A 12.5 kg battery pack stands across the rear of a small warehouse vehicle and must not hop when the wheels cross floor joints, yet it has to come out for service from above. The pack is 318 mm wide, and its top lies 111 mm above two steel plates, one on each side. From the pack's middle, the plates begin at ±172 mm and each has an M5 thread at ±184. A rubber pad, 280 × 26 × 3 mm, goes between this part and the pack and should be pinched by 0.6 mm. A plastic cover lies 122 mm above the plates. One per vehicle, 1,000 vehicles a year, dry indoor air.

A strip bent to a hat shape bridges the pack and lands on both plates, so two screws free the battery. DC01 sheet, 2 mm thick and 30 mm wide, is laser-cut, bent four times at 2 mm inner radius and zinc plated.

The top's underside lies 111 + 3 − 0.6 = 113.4 mm above the plates. Its upper face is then at 115.4, which leaves 6.6 mm to the cover. Screwed down, its middle bows up by as much as 2.5 mm, as worked out below, and 4.1 mm are left. The legs stand 0.5 mm off each side of the pack, so they also keep it from sliding across.

The feet turn outward to 194 mm, with 5.5 mm holes at ±184. If a jolt throws the pack up with its own weight, each foot must hold 61 N. The pinch alone loads it more: the strip is far softer than the rubber, so it bows and takes up most of the 0.6 mm itself. Bearing on the pad's ends, it gives about 330 N/mm on each side, so each foot holds up to 0.6 × 330 = 200 N, and such a jolt doesn't lift the pack. The largest moment is in the upper bends, about 200 N × 16.4 mm. On a section of 30 × 2 mm that is 164 MPa. DC01 may yield from 140 MPa, so these bends can take a slight set when the screws are first tightened, but they give way fully only at 1.5 × 140 = 210 MPa.

Between the pad's ends the strip carries about 200 N × 4.1 mm = 820 N mm. That lifts its middle 820 × 140² / (2 × 210,000 × 20) = 1.9 mm above those ends, so 2.5 mm in all. The rubber is therefore not pinched by the 0.6 mm asked for: its ends give only a little, and its middle comes clear of the pack. To mend this, the pad must become two strips of soft rubber, 40 Shore A, 6 × 26 × 3 mm, which lie along the bends at ±140 mm. Pinched by 0.6 mm, each presses with about 110 N, still well over the jolt's 61 N. That bows the steel by 110 / 330 = 0.3 mm, so its top must also be drawn 0.3 mm lower, with the underside at 113.1 mm.

The part in FreeCAD (millimetres):

```python
"""Battery strap. x runs across the vehicle from the pack's middle; z is the height above the floor, and the plates' tops lie at z = 95."""

import FreeCAD as App
import Part
from FreeCAD import Vector

PAD_Z = 38
CASTER_H = 85
CASTER_PLATE_T = 10
SHEET_T, BEND_R = 2, 2
BATTERY_SIZE = (120, 318, 166)
STRAP_SCREW_Y = 184
STRAP_PAD = (280, 26, 3)
STRAP_SQUEEZE = 0.6
CLEARANCE = {3: 3.4, 4: 4.5, 5: 5.5, 6: 6.6, 8: 9}
CASTER_TOP = CASTER_H + CASTER_PLATE_T
SIDES = (1, -1)
MID = SHEET_T / 2
BATTERY_Z = PAD_Z + SHEET_T
STRAP_Z = BATTERY_Z + BATTERY_SIZE[2] + STRAP_PAD[2] - STRAP_SQUEEZE

width = 30
half = BATTERY_SIZE[1] / 2 + 1.5
foot = STRAP_SCREW_Y + 10
inner, outer = half - MID, half + MID
foot_top = CASTER_TOP + SHEET_T
strap_top = STRAP_Z + SHEET_T


def edges_at(solid, corners):
    """The edges along y at these (x, z) corners, on both sides."""
    return [e for e in solid.Edges
            if any(abs(abs(e.CenterOfMass.x) - x) < 1e-3 and abs(e.CenterOfMass.z - z) < 1e-3 for x, z in corners)]


outline = [(-foot, foot_top), (-outer, foot_top), (-outer, strap_top),
           (outer, strap_top), (outer, foot_top), (foot, foot_top),
           (foot, CASTER_TOP), (inner, CASTER_TOP), (inner, STRAP_Z),
           (-inner, STRAP_Z), (-inner, CASTER_TOP), (-foot, CASTER_TOP)]
points = [Vector(x, -width / 2, z) for x, z in outline]
strap = Part.Face(Part.makePolygon(points + points[:1])).extrude(Vector(0, width, 0))

# Inner and outer radii of the bends
strap = strap.makeFillet(BEND_R, edges_at(strap, [(outer, foot_top), (inner, STRAP_Z)]))
strap = strap.makeFillet(BEND_R + SHEET_T, edges_at(strap, [(inner, CASTER_TOP), (outer, strap_top)]))

holes = [Part.makeCylinder(CLEARANCE[5] / 2, SHEET_T, Vector(s * STRAP_SCREW_Y, 0, CASTER_TOP)) for s in SIDES]
result = strap.cut(holes)
Part.show(result)
```
